A rider platform can be hooked onto a fixed cross pin at the tail of a pallet truck. Its hook plates hang on the bare pin in 10 mm gaps. Between the gaps something must fill the pin's length, so that the plates cannot wander sideways.

- The pin is 26 mm bright bar, fixed at both ends.
- This part covers the pin from 5 to 142 mm out from the truck's centreline, on each side.
- The tail's skin is 32 mm ahead of the pin's axis at the nearest point; a bumper deck starts 30 mm behind it.
- It must stay put on the pin. The pin carries the platform's weight.
- Indoor use; 120 a year.

A round sleeve is all that this asks for, besides a hole for its weld. I turn it from 50 mm round bar, because tube of 46 x 10 mm is not a stock size and 120 a year use only some 16 m. The length is 142 - 5 = 137 mm, which leaves the gaps at both ends open.

A bore of 26 mm, the same as the pin, would leave no play to slide it on. I bore it to 26.2 mm, with a tolerance of +0.1 and 0. Outside I take 46 mm. That gives a 9.9 mm face for a hook plate to run against, and it stays 9 mm from the skin and at least 7 mm from the bumper deck.

S235 can be welded to the pin, but not at the sleeve's ends. Both face a gap, and a fillet there would stand in the hook plate's way: even 3 mm from each side leaves only 4 mm of the middle gap. A plain sleeve has no other place for a weld, so this one has an 18 mm hole through one wall at mid-length, for a plug weld to the pin. That is the 9.9 mm wall plus 8 mm, which lets the arc reach the pin at the bottom. The hole faces the rear, at the pin's mid-height, where the platform's weight stresses the pin least.

CAD program (FreeCAD, mm):

```python
"""Long knuckle. z runs outward along the pin, from the sleeve's end 5 mm off the truck's centreline."""

import FreeCAD as App
import Part
from FreeCAD import Vector

KNUCKLE_D = 46
KNUCKLE_BORE = 26.2  # +0.1 and 0, to slide on the 26 mm pin
LONG_KNUCKLE = 137
PLUG_HOLE_D = 18


def make_long_knuckle():
    sleeve = Part.makeCylinder(KNUCKLE_D / 2, LONG_KNUCKLE)
    bore = Part.makeCylinder(KNUCKLE_BORE / 2, LONG_KNUCKLE)
    part = sleeve.cut(bore)
    # For the plug weld to the pin, through the rear wall only
    plug_hole = Part.makeCylinder(PLUG_HOLE_D / 2, KNUCKLE_D, Vector(0, 0, LONG_KNUCKLE / 2), Vector(1, 0, 0))
    return part.cut(plug_hole)


result = make_long_knuckle()
Part.show(result)
```
